When a clamp jaw swings open, this piece carries the soft pad that ends the swing against an anvil. Work from the axis of its single M6 screw, with +x toward the anvil.

It lies in a flat-floored slot in the jaw, 12.4 mm wide, that runs 14.5 mm behind the screw. A wall passes 9.1 mm above the slot's floor, but never within 9.8 mm of the screw's axis, so the screw's head may stand higher. The anvil meets the pad 20.9 mm ahead of the screw, and the urethane pad takes up the last 6 mm. The pad is moulded on and must not peel off when it is struck from a slant.

The steady push is about 150 N, and each landing brings about 0.15 J, in oil and scale. The fitter moves the piece to another slot to change the opening. We need 1,000 a year.

The slot leaves little freedom across, so the block is 12 mm wide, 0.2 clear on each side; the slot's walls keep it from turning on its one screw. At 8.6 mm thick it passes under the wall with 0.5 to spare.

Its front face lies 14.9 mm ahead of the screw, which leaves the pad its 6 mm. A dovetail tongue, 4 mm at the neck, 6 at the head and 2.5 long, stands out from that face over the full thickness. The urethane is moulded round it and is held by shape as well as by bond.

The rear end has four steps, 2 mm apart, and stops 12.5 mm behind the screw. The hole is a plain 6.6: the screw's head, 10 mm across, stands on top of the block and stays 4.8 clear of the wall.

Steel takes the screw's clamping pressure and the knocks. Investment casting gives tongue, steps and hole in one go, with no machining on a piece this small.

CAD program (CadQuery, mm):

```python
"""Stop block."""

from math import cos, radians, sin
import cadquery as cq

OPENING = 50.0
FIN_ANGLE = 55.0
STOP_SCREW = (-26.3, -17.5)
STOP_W = 12.0
STOP_T = 8.6
STOP_BACK = 12.5
STOP_TEETH, STOP_TOOTH = 4, 2.0
PAD_T, DOVETAIL_NECK, DOVETAIL_HEAD, DOVETAIL_L = 6.0, 4.0, 6.0, 2.5
PAD_LINE = 180 + (180 - FIN_ANGLE - OPENING)  # the radial line that the pad's face lies on when closed
STOP_REACH = STOP_SCREW[0] * sin(radians(PAD_LINE)) - STOP_SCREW[1] * cos(radians(PAD_LINE))


def mirrored(upper):
    """The corners of an outline that is symmetric about its first axis."""
    return upper + [(u, -v) for u, v in reversed(upper)]


# About the screw, with the pad toward +x: a dovetail for the pad at one end, steps at the other.
half, face, rise = STOP_W / 2, STOP_REACH - PAD_T, STOP_W / STOP_TEETH
dovetail = mirrored([(face, half), (face, DOVETAIL_NECK / 2), (face + DOVETAIL_L, DOVETAIL_HEAD / 2)])
steps = [(-STOP_BACK + (STOP_TEETH - 1 - k) * STOP_TOOTH, -half + (k + j) * rise) for k in range(STOP_TEETH) for j in (0, 1)]

block = cq.Workplane("XY").polyline(dovetail + steps).close().extrude(STOP_T)

# the steps and the dovetail's head
block = (
    block.edges("|Z")
    .filter(lambda e: e.Center().x < 0 or e.Center().x > face + DOVETAIL_L / 2)
    .fillet(0.5)
)

# the dovetail's neck
block = (
    block.edges("|Z")
    .filter(lambda e: abs(e.Center().x - face) < 0.01 and abs(e.Center().y) < DOVETAIL_HEAD / 2)
    .fillet(0.4)
)

result = block.faces(">Z").workplane(origin=(0, 0, 0)).hole(6.6)
```
